The output of a small servo: last gear, shaft and sensor drive. Heights in mm from the ball bearing's underside.

- Bearing 4 x 7 x 2, fitted over the shaft's upper end.
- Standard 25-tooth, 4 mm horn spline with M2 screw, tip at 6.4.
- Driving pinion: 11 teeth, module 0.3, shift +0.35, 6.0 away, face −2.45 to −0.1.
- Below that pinion, a Ø9.24 wheel on its axis, −3.65 to −2.45.
- Thrust land at −2.3.
- Lower bush: bore 2.0, −10.7 to −8.0.
- Sensor: 1.5 D hole, flat 0.45 off centre, −12.25 to −11.15.
- Ratio 29:11. Stops at ±90° from mid travel: flat faces 0.6 off the axis on the pinion's side, tops at −2.5; fixed ribs at −4.2.
- 0.255 N m at stall; push rod 51 N sideways at 7.4; up to 45 N at the bush.
- 30,000 a year.

Making this in one piece keeps teeth, spline and sensor drive from slipping against each other. It is moulded from 16MnCr5 powder, then tapped, case hardened, ground on both journals and nickel plated.

The spline is 3.98 mm over its teeth, so the bearing passes over it onto a 4.005 mm journal. A 4.8 mm shoulder meets only the inner ring.

The stem is 2.5 mm thick at the wheel, which leaves 0.13 mm to the neighbouring wheel. With 45 N at the bush, about 7 mm down, it sees some 205 MPa. It ends in a 1.98 mm journal and a 1.5 mm D.

The wheel's 29 teeth are 2.05 mm wide. Under it hangs a 1.2 mm wide lug, opposite the pinion at mid travel, so its flank lands flat on the stops at 90 degrees. The tooth gaps beside it are filled to carry it, since those teeth never come into mesh. It is 1.6 mm deep and clears the ribs by 0.4 mm.

CAD program (FreeCAD, mm):

```python
"""Output gear."""

import math
import FreeCAD as App
import Part
from FreeCAD import Vector

CAP_H = 3
CASE_H = 9.5
Z_CASE = CAP_H
Z_DECK = Z_CASE + CASE_H
LEAD_IN = 0.2
COARSE = 0.3
PRESSURE_ANGLE, TOOTH_DEPTH = 20, 2.3  # degrees, modules
OUTPUT_WHEEL = (COARSE, 29, -0.35, 0.01)


def tip_d(gear):
    module, teeth, shift, _ = gear
    return module * (teeth + 2 + 2 * shift)


PIN_BUSH_L = 1.1
PIN_LEAD_IN = 0.15
FACE_GAP = 0.05
END_PLAY = 0.1
GEAR_1_L = 3.1
GEAR_3_L = 3.55
FILM_T = 0.1
MOTOR_L = 12
Z_MOTOR = Z_CASE + FILM_T
Z_FLOOR = Z_MOTOR + MOTOR_L + END_PLAY
Z_MIDDLE_BOSS = Z_FLOOR + PIN_BUSH_L
Z_GEAR_1 = Z_MIDDLE_BOSS + 2 * FACE_GAP
Z_GEAR_3 = Z_GEAR_1 + GEAR_1_L + FACE_GAP
Z_COVER_BUSH = Z_GEAR_3 + GEAR_3_L + END_PLAY
Z_OUTPUT, OUTPUT_WHEEL_T = 21, 2.05
BEARING_BORE = 4
Z_BEARING = Z_COVER_BUSH
BEARING_INNER_D = 4.8
JOURNAL_D = BEARING_BORE + 0.005  # k5
BUSH_BORE = 2
STEM_D, STEM_END_D, STEM_L = 2.5, 2.3, 5.5  # it passes the middle gears
LOWER_JOURNAL_D = BUSH_BORE - 0.02
DRIVE_D, DRIVE_FLAT, DRIVE_L = 1.5, 0.45, 2.1  # the stem's D end, which turns the potentiometer
STOP_W, STOP_H, STOP_INNER_R = 1.2, 1.6, 2.7  # lug under the output wheel
SPLINE, SPLINE_ANGLE = (0.15, 25, -0.25, 0.01), 30  # 25-tooth 4 mm micro servo spline
Z_TIP, SPLINE_L, SPLINE_CHAMFER = 29.6, 3.2, 0.3
NECK_D, NECK_L = 3.2, 0.6
TAP_D = 2
TAP_MOUTH_D = 2.2
TAP_DRILL, TAP_DEPTH, TAP_DRILL_DEPTH = 1.6, 4.4, 5.2


def toothed(gear, angle=PRESSURE_ANGLE, filled=False):
    """Involute outline with fully rounded roots and a tooth on +X, whose two neighbouring gaps can be filled."""
    module, teeth, shift, thinning = gear
    pitch_r, tip_r = module * teeth / 2, tip_d(gear) / 2
    root_r, base_r = tip_r - TOOTH_DEPTH * module, pitch_r * math.cos(math.radians(angle))
    thickness = module * (math.pi / 2 + 2 * shift * math.tan(math.radians(angle))) - thinning

    def roll(r):
        return math.acos(min(base_r / r, 1))

    def half_tooth(r):
        return thickness / (2 * pitch_r) + math.tan(roll(pitch_r)) - roll(pitch_r) - math.tan(roll(r)) + roll(r)

    def polar(r, a):
        return Vector(r * math.cos(a), r * math.sin(a), 0)

    def flank(r, side, tooth):
        return polar(r, 2 * math.pi * tooth / teeth + side * half_tooth(r))

    def spline(points):
        curve = Part.BSplineCurve()
        curve.interpolate(points)
        return curve.toShape()

    # The flanks end where one arc, tangent to both, reaches the root circle
    foot_r = pitch_r
    for _ in range(12):
        half_gap = math.pi / teeth - half_tooth(foot_r)
        foot_r = (root_r + foot_r * math.sin(half_gap) * math.tan((math.pi / 2 - roll(foot_r) - half_gap) / 2)) / math.cos(half_gap)
    radii = [foot_r + (tip_r - foot_r) * k / 4 for k in range(5)]
    edges = []
    for tooth in range(teeth):
        rise = [flank(r, -1, tooth) for r in radii]
        fall = [flank(r, 1, tooth) for r in reversed(radii)]
        crest = polar(tip_r, 2 * math.pi * tooth / teeth)
        trough = polar(root_r, 2 * math.pi * (tooth + 0.5) / teeth)
        edges += [spline(rise), Part.Arc(rise[-1], crest, fall[0]).toShape(),
                  spline(fall), Part.Arc(fall[-1], trough, flank(foot_r, -1, tooth + 1)).toShape()]
    if filled:
        # One crest runs from the last tooth to the second
        crest = Part.Arc(flank(tip_r, -1, teeth - 1), Vector(tip_r, 0, 0), flank(tip_r, 1, 1))
        edges = edges[6:-3] + [crest.toShape()]
    return Part.Face(Part.Wire(edges))


def d_shape(tight=0):
    """The flatted end of the output gear's stem, or a hole that is so much tighter."""
    r, x = (DRIVE_D - tight) / 2, DRIVE_FLAT - tight / 2
    y = math.sqrt(r ** 2 - x ** 2)
    top, bottom = Vector(x, y, 0), Vector(x, -y, 0)
    return Part.Face(Part.Wire([Part.Arc(top, Vector(-r, 0, 0), bottom).toShape(),
                                Part.LineSegment(bottom, top).toShape()]))


def output_blank(stock=0):
    """Stem, wheel, journal and spline as they leave the furnace, with grinding stock on both journals; z = 0 is the wheel's underside."""
    shoulder, tip, journal_end = Z_BEARING - Z_OUTPUT, Z_TIP - Z_OUTPUT, Z_DECK - Z_OUTPUT
    spline_z, spline_r = tip - SPLINE_L, tip_d(SPLINE) / 2
    journal_r, lower_r = JOURNAL_D / 2 + stock, LOWER_JOURNAL_D / 2 + stock

    # D end, with its lead-in
    drive_z = journal_end - DRIVE_L
    drive = d_shape().translated(Vector(0, 0, drive_z)).extrude(Vector(0, 0, DRIVE_L))
    drive = drive.makeChamfer(LEAD_IN, [e for e in drive.Edges if abs(e.CenterOfMass.z - drive_z) < 1e-6])

    profile = [(0, journal_end), (LOWER_JOURNAL_D / 2 - PIN_LEAD_IN, journal_end), (lower_r, journal_end + PIN_LEAD_IN + stock), (lower_r, -STEM_L),
               (STEM_END_D / 2, -STEM_L), (STEM_D / 2, -LEAD_IN), (STEM_D / 2 + LEAD_IN, 0), (BEARING_INNER_D / 2, 0),
               (BEARING_INNER_D / 2, shoulder), (journal_r, shoulder), (journal_r, spline_z), (0, spline_z), (0, journal_end)]
    stem = Part.Face(Part.makePolygon([Vector(r, 0, z) for r, z in profile])).revolve(Vector(0, 0, 0), Vector(0, 0, 1), 360)

    spline = toothed(SPLINE, SPLINE_ANGLE).translated(Vector(0, 0, spline_z)).extrude(Vector(0, 0, SPLINE_L))
    # 45 degree chamfer; the cone's seam lies in a tooth gap
    end_r = spline_r - SPLINE_CHAMFER
    cone = Part.makeCone(end_r + SPLINE_L, end_r, SPLINE_L, Vector(0, 0, spline_z))
    spline = spline.common(cone.rotated(Vector(0, 0, 0), Vector(0, 0, 1), 180))

    # Stop lug, under two filled tooth gaps that never come into mesh
    wheel = toothed(OUTPUT_WHEEL, filled=True).extrude(Vector(0, 0, OUTPUT_WHEEL_T))
    blank = stem.multiFuse([drive, wheel, spline]).removeSplitter()
    wheel_r = tip_d(OUTPUT_WHEEL) / 2
    lug_x = math.sqrt(wheel_r ** 2 - (STOP_W / 2) ** 2)
    corners = [Vector(x, y, -STOP_H) for x, y in ((lug_x, STOP_W / 2), (STOP_INNER_R, STOP_W / 2),
                                                  (STOP_INNER_R, -STOP_W / 2), (lug_x, -STOP_W / 2))]
    rim = Part.Arc(corners[-1], Vector(wheel_r, 0, -STOP_H), corners[0]).toShape()
    lug = Part.Face(Part.Wire(Part.makePolygon(corners).Edges + [rim])).extrude(Vector(0, 0, STOP_H))
    return blank.fuse(lug)


tip = Z_TIP - Z_OUTPUT
gear = output_blank()

# Neck under the spline
neck_base = Vector(0, 0, tip - SPLINE_L - NECK_L)
neck = Part.makeCylinder(JOURNAL_D, NECK_L, neck_base).cut(Part.makeCylinder(NECK_D / 2, NECK_L, neck_base))
gear = gear.cut(neck)

# Tapped hole for the horn screw
gear = gear.cut(Part.makeCylinder(TAP_DRILL / 2, TAP_DRILL_DEPTH, Vector(0, 0, tip - TAP_DRILL_DEPTH)))
gear = gear.cut(Part.makeCylinder(TAP_D / 2, TAP_DEPTH, Vector(0, 0, tip - TAP_DEPTH)))
gear = gear.cut(Part.makeCone(0, TAP_MOUTH_D / 2, TAP_MOUTH_D / 2, Vector(0, 0, tip - TAP_MOUTH_D / 2)))

result = gear
Part.show(result)
```
